- Links a scrubber's guard beam to a stay plate on the frame, so that knocks on the beam's outer end don't all land on its root.
- Measured with x rearward from the rear axle, y right of the centreline and z from the floor:
  - below, the beam's upper flange: 4 mm steel, top at z 192, x -930 to -850;
  - above, the stay plate: 10 mm thick, underside at z 212, with 11 mm holes at x -867, y 254 and 298. The plate covers x -882 to about -850 and ends at y 314.
- The beam's root is at y 188. A push of 2 kN acts at y 448.
- The beam must come off the frame for repair, with screws that go in from above.
- Outdoors in vans, wet halls, detergent.
- Yearly need: 300.

If the root gave way like a hinge, this block would have to hold 2 × 260 / 88 = 6 kN sideways. Two M10 screws share that at about 52 MPa in shear, even before friction helps.

The flange below is only 4 mm thick, too thin for an M10 thread. So the block fills the 20 mm gap and holds the threads itself, tapped right through. A 25 mm screw passes the 10 mm plate and engages 15 mm. No nut has to be held inside the beam.

It is a plain piece of 30 × 20 flat bar in S235, sawn 76 long, drilled and tapped. Mild steel welds readily to the beam's flange, and the length gives two long seams along the beam. Behind the block only 2 mm of flange is left, so the rear seam gets legs of 2 mm; the front one and the ends get 3 mm. Held at its top, the block pulls on the rear seam with about 6 × 20 / 30 = 4 kN, or 38 MPa in a throat of 1.4 mm, which it bears. Holes 44 apart keep the joint from turning. It is powder coated together with the beam after welding, with both threads plugged to keep the powder out.

The model, in OpenSCAD:

```openscad
// Beam pad.

$fn = 96;

eps = 1;

BASE_LOW = 262;
TUBE = 40;
FRAME_LOW = BASE_LOW - TUBE;
BEAM_TOP = 192;
PAD_FRONT = -882;
PAD_TOP = FRAME_LOW - 10;  // a plate from the frame stays the beam against knocks
BEAM_STAY_SCREW_D = 10;  // the thread is drawn at its major diameter
BEAM_STAY_SCREWS = [for (y = [254, 298]) [-867, y]];

module block(x0, x1, y0, y1, z0, z1) {
    translate([x0, y0, z0])
        cube([x1 - x0, y1 - y0, z1 - z0]);
}

difference() {
    block(PAD_FRONT, PAD_FRONT + 30, 238, 314, BEAM_TOP, PAD_TOP);

    for (at = BEAM_STAY_SCREWS)
        translate([at[0], at[1], BEAM_TOP - eps])
            cylinder(d = BEAM_STAY_SCREW_D, h = PAD_TOP - BEAM_TOP + 2 * eps);
}
```
